Design the roller that carries the upper run of a small steel track, 200 a year. The track has two rails whose inner faces are 7.2 mm apart and whose outer faces are 16 mm apart; their running faces pass 7 mm above the roller's axle. Between the rails lie the chain's round bushes, whose nearest surface is 1.1 mm beyond the running faces. The roller must keep the chain from wandering sideways. It turns on two sintered bronze bushes, 8 mm outside and 8 mm long each, with 16.2 mm of axle between shoulders. A taut chain presses with up to 45 N, in damp soil.

The rails need two treads, and guidance is easiest from between them, so I put one flange in the middle. It is 6.4 mm wide, 0.4 mm short of each rail, and 15.6 mm across, which raises it 0.8 mm above the 14 mm treads. The chain's bushes then pass 0.3 mm over it. At 16 mm long the roller covers both rails to their outer edges, holds the two bronze bushes end to end, and leaves 0.2 mm of play on the axle. Everything is round, so it is turned from free-cutting steel in one setting, with the 8 mm bore reamed for the pressed bushes. The outer edges are chamfered by 0.5 mm. Paint keeps rust off the rest, but the rails soon rub the treads and the flange's sides bare, so these are dried and oiled after a run in damp soil.

The part in build123d (millimetres):

```python
"""Carrier roller."""

from build123d import *

RAIL_IN = 3.6
CARRIER_R = 7
CARRIER_L = 16
BUSH_OD = 8


def outline(*corners, mode=Mode.ADD):
    """A polygon in the open sketch; a corner's third number is its radius."""
    with BuildSketch() as shape:
        Polygon(*[c[:2] for c in corners], align=None)
        for c in corners:
            if len(c) > 2:
                fillet(shape.vertices().sort_by_distance((c[0], c[1], 0))[0], c[2])
    add(shape.sketch, mode=mode)


def turned(*profile):
    """Revolves corners (diameter, z) about Z in the open part."""
    with BuildSketch(Plane.XZ) as section:
        outline(*[(c[0] / 2, *c[1:]) for c in profile])
    revolve(section.sketch, Axis.Z)


def both_ends(*half):
    """A turned profile from its middle outward, completed by its mirror image."""
    return [*[(d, -z) for d, z in reversed(half)], *half]


with BuildPart() as roller:
    turned(*both_ends((2 * CARRIER_R + 1.6, RAIL_IN - 0.4), (2 * CARRIER_R, RAIL_IN - 0.4), (2 * CARRIER_R, CARRIER_L / 2 - 0.5), (2 * CARRIER_R - 1, CARRIER_L / 2), (BUSH_OD, CARRIER_L / 2)))

result = roller.part
```
